This is the main upper piece of a delivery robot's tray: it holds 2 kg of goods and leaves room for a rider's hands behind them. Positions are x forward of the drive axle, y from the centre plane and z above the floor. It is bonded to a rear strip at x = 28 and a front piece at x = 406, whose tongues reach 8 mm behind its wall. Below, it meets a lower shell, 376 mm wide, along a seam that falls from z = 1029 at the rear to about 1001 at the front joint. Screws come up from that shell at x = 134 and 388, y = ±163, to faces at z = 955. Two handle stems, 10 mm thick and 34 long, rise at x = 47, y = ±40. They carry a bar at z = 1107 with grips up to 40 mm across, bonded on and ending at y = ±150. Two are needed a year, for indoor use.

Goods slide back when the robot accelerates, so the basin is deepest at the rear: its floor is at z = 960 and its rear rim about 160 mm higher. The sides taper and the rim is rounded to 4 mm.

Behind the basin a hollow takes the rider's hands. It reaches to x = 105 and down to z = 1050, which leaves at least 37 mm in front of and below the grips, and it is 316 mm wide. Its upper edges, at x = 105 and y = ±158, are rounded to 3 mm, because hands go in and out there and the rim's own rounding does not reach them. The outer edges of its sloping ends, behind x = 98, follow the curved skin across the joint with the rear strip. They are printed square, and filed to 3 mm by a radius gauge once the strip is bonded on, before the shell is filled. So are the last 3 mm of the edges at y = ±158, which lie on the strip. The stems pass through slots with 1 mm of clearance in front and at the sides and 2 mm behind, so the rider's push does not reach the shell. The slots run out to the joint at x = 28, where the rear strip closes them: with 1 mm behind the stems too, only 1 mm of floor would be left before the joint, which a finger can break.

Skin, basin and hollow are one wall in sintered PA12, 3 mm thick except at the hollow's solid ends, filled and painted. A mould for this double shell would never pay at two a year. Four 13 mm posts reach down to z = 955 and take M4 threaded inserts, so repeated removal does not wear the plastic. The rear two touch neither basin nor skin below the rim: hung from it alone for some 160 mm, one would bend by about 6 mm under 10 N sideways at the foot. So each has a 3 mm web to the basin's wall, from z = 980 up to the rim. That leaves 25 mm free, and as the bend goes with the cube of the length, the same push bends this end by about 0.02 mm. To that comes the give of the thin web, mostly fore and aft.

The bar crosses above the closed slots, so with both grips bonded on the shell cannot be lifted off at all. The handle's designer is asked for one grip of the clamp-on kind, no more than 40 mm across, so that it comes off and the bar slides out sideways.

CAD program (build123d, mm):

```python
"""Tray top."""

import functools
from build123d import *

INSERT_L = 6
SHELL_WALL, SEAM = 3, 0.6
TRAY_CREASE = 406
TRAY_NAPE = 28
TRAY_FLOOR = (876, 54, 130, 146, 140, (418, 122), 426)
TRAY_ROWS = [(907, 33, 170, 181, 178, (437, 151), 449), (950, 20, 174, 186, 183, (447, 157), 461), (1015, 11, 176, 188, 185, (448, 158), 463), (1130, 16, 164, 175, 174, (443, 150), 458)]
TRAY_TOP = [(4, 1030), (98, 1120), (198, 1111), (285, 1088), (352, 1058), (416, 1021), (448, 1006), (475, 1000)]
TRAY_SEAM = [(0, 1029), (249, 1020), (480, 989)]
TRAY_RIM, BASIN_REAR, BASIN_FLOOR, BASIN_TAPER = 17, 122, 960, 16  # the basin's floor
RIM_BLEND = 4
TRAY_POST_X, TRAY_POST_Y = (134, 388), 163
TRAY_POSTS = [(x, y) for x in TRAY_POST_X for y in (-TRAY_POST_Y, TRAY_POST_Y)]
HANDLE_X = 47
STEM_Y = 40
STEM_T = 10
STEM_W = 34
HAND_FRONT, HAND_FLOOR, HAND_HALF, HAND_R = 105, 1050, 158, 45  # the hollow for the rider's hands, between the tray's flanks
HAND_BLEND = 3  # rounds its upper edges
TRAY_POST_Z = 955
POST_WEB_FOOT = 980


def rod(d, start, end):
    """A cylinder from one point to another."""
    way = Vector(end) - Vector(start)
    return Solid.make_cylinder(d / 2, way.length, Plane(start, z_dir=way))


def brick(x, y, z):
    """A box between two values on each axis."""
    return Solid.make_box(*(abs(b - a) for a, b in (x, y, z)), Plane((min(x), min(y), min(z))))


def outline(points, plane=Plane.XY, r=0):
    """A polygon's face; a third number at a corner is its own radius."""
    with BuildSketch(plane) as s:
        Polygon(*[p[:2] for p in points], align=None)
        for p in points:
            if radius := (p[2] if len(p) > 2 else r):
                fillet(s.vertices().sort_by_distance(Vector(*p[:2]))[0], radius)
    return s.sketch.face()


def prism(face, way):
    return Solid.extrude(face, Vector(way))


def side_plane(y):
    """x and z of the product, at that y."""
    return Plane((0, y, 0), (1, 0, 0), (0, -1, 0))


def curved(smooth, corners, plane):
    """A face bounded by one spline and, on from its end, straight lines."""
    rest = [smooth[-1], *corners, smooth[0]]
    return plane * Face(Wire([Edge.make_spline([Vector(*p) for p in smooth]), *(Edge.make_line(Vector(*a), Vector(*b)) for a, b in zip(rest, rest[1:]))]))


def along(at, way, length):
    return Vector(at) + Vector(way) * length


def cut(*tools):
    add(list(tools), mode=Mode.SUBTRACT)


def insert_hole(m, at, way):
    return rod(m + 1, at, along(at, way, INSERT_L + 2))


UP = (0, 0, 1)


def tray_section(row, inset=0.0, lift=0.0, rear=None):
    z, back, rear_half, half, crease_half, (corner_x, corner_y), front = row
    back, r = (back + inset if rear is None else rear), 22
    spot = lambda x, y: Vector(x, y, z + lift)
    edges = [Edge.make_line(spot(back, -rear_half + inset + r), spot(back, rear_half - inset - r))]
    for s in (-1, 1):
        a, b, c = spot(back + r, s * (rear_half - inset)), spot(TRAY_CREASE - inset / 3, s * (crease_half - inset)), spot(corner_x - inset * 0.9, s * (corner_y - inset * 0.6))
        edges += [Edge.make_three_point_arc(spot(back, s * (rear_half - inset - r)), spot(back + 0.3 * r, s * (rear_half - inset - 0.32 * r)), a),
                  Edge.make_three_point_arc(a, spot(260, s * (half - inset)), b), Edge.make_line(b, c),
                  Edge.make_three_point_arc(c, spot(front - inset - 0.36 * (front - corner_x), s * corner_y / 2), spot(front - inset, 0))]
    return Wire(edges)


def under_tray_top(drop):
    points = [(x + drop * (k < 2) * 0.7, z - drop) for k, (x, z) in enumerate(TRAY_TOP)]
    return prism(curved(points[1:], [(points[-1][0], 860), (points[0][0], 860), points[0]], side_plane(200)), (0, -400, 0))


@functools.cache
def tray_body(wall=0.0):
    rows = [tray_section(row, wall, wall / 3 * (k == 0)) for k, row in enumerate(TRAY_ROWS)]
    with BuildPart() as body:
        add([Solid.make_loft([tray_section(TRAY_FLOOR, wall / 2, wall), rows[0]], ruled=True), Solid.make_loft(rows)])
        add(under_tray_top(wall), mode=Mode.INTERSECT)
    return body.part.solid()


def basin(grow):
    row = TRAY_ROWS[2]
    inset = TRAY_RIM + 4 - grow
    return Solid.make_loft([tray_section(row, inset + BASIN_TAPER, BASIN_FLOOR - grow - row[0], BASIN_REAR + 12 - grow), tray_section(row, inset, -18, BASIN_REAR + 4 - grow),
                            tray_section(row, inset + 6, 125, BASIN_REAR - grow)], ruled=True)


def below_seam(lift=0.0):
    return prism(curved([(x, z + lift) for x, z in TRAY_SEAM], [(TRAY_SEAM[-1][0], 860), (TRAY_SEAM[0][0], 860)], side_plane(200)), (0, -400, 0))


def hand_hollow(grow, half):
    corners = [(-10, HAND_FLOOR - grow), (HAND_FRONT + grow, HAND_FLOOR - grow, HAND_R + grow), (HAND_FRONT + grow, 1140), (-10, 1140)]
    return prism(outline(corners, side_plane(half)), (0, -2 * half, 0))


def hand_mouth():
    """Two tools that round the hollow's upper edges: along its sloping ends, and at the rim. Their rods are slightly thick, to cross the walls and not graze them.
    The ends' outer edges are filed after bonding."""
    (foot, low), (ridge, top) = TRAY_TOP[:2]
    r, d = HAND_BLEND, 2 * HAND_BLEND + 0.1
    side, reach = HAND_HALF + r, HAND_HALF + 0.9 * r

    def flare(start, end):
        """x along the ends, z = 0 on their surface."""
        return brick((start, end), (-reach, reach), (-r, 1)) - rod(d, (start - 1, -side, -r), (end + 1, -side, -r)) - rod(d, (start - 1, side, -r), (end + 1, side, -r))

    slope = Plane((ridge, 0, top), (ridge - foot, 0, top - low), (low - top, 0, ridge - foot))
    front = rod(d, (HAND_FRONT + r, -200, top - r), (HAND_FRONT + r, 200, top - r))
    return [flare(-110, 4).moved(slope.location) & hand_hollow(0, 200), flare(-4, HAND_FRONT + r - ridge).moved(Pos(ridge, 0, top)) - front]


@functools.cache
def tray_upper():
    with BuildPart() as p:
        add(tray_body() - basin(0))
        fillet(p.faces().filter_by(GeomType.EXTRUSION).sort_by(SortBy.AREA)[-1].edges(), RIM_BLEND)
        cut(tray_body(SHELL_WALL) - basin(SHELL_WALL))
        cut(below_seam(SEAM) - basin(SHELL_WALL))
        for x, y in TRAY_POSTS:
            add((rod(13, (x, y, TRAY_POST_Z), (x, y, 1125)) & tray_body(SHELL_WALL / 2)) - basin(SHELL_WALL / 2))
        # The rear posts stand clear of the basin, so a web ties each to its wall.
        for x, y in TRAY_POSTS[:2]:
            add((brick((x - SHELL_WALL / 2, x + SHELL_WALL / 2), (0.8 * y, y), (POST_WEB_FOOT, 1125)) & tray_body(SHELL_WALL / 2)) - basin(SHELL_WALL / 2))
        add(hand_hollow(SHELL_WALL, 200) & tray_body(SHELL_WALL / 2))
        cut(hand_hollow(0, HAND_HALF))
        for tool in hand_mouth():
            cut(tool)
        cut(*(insert_hole(4, (x, y, TRAY_POST_Z), UP) for x, y in TRAY_POSTS))
        # The stems' slots run out to the joint, where the rear strip closes them.
        cut(*(brick((TRAY_NAPE, HANDLE_X + STEM_W / 2 + 1), (y - STEM_T / 2 - 1, y + STEM_T / 2 + 1), (1035, 1130)) for y in (-STEM_Y, STEM_Y)))
    return p.part


def tray_section_of(shell, x, foot=860, less=None, tongues=()):
    """Each tray shell is bonded from three sections, which lap at the crease and at the rear corners, to suit the printer"""
    with BuildPart() as p:
        add(shell & brick(x, (-200, 200), (foot, 1140)))
        if less:
            cut(less)
        if tongues:
            add(tongues)
    return p.part


@functools.cache
def make_tray_top():
    return tray_section_of(tray_upper(), (TRAY_NAPE, TRAY_CREASE))


result = make_tray_top()
```
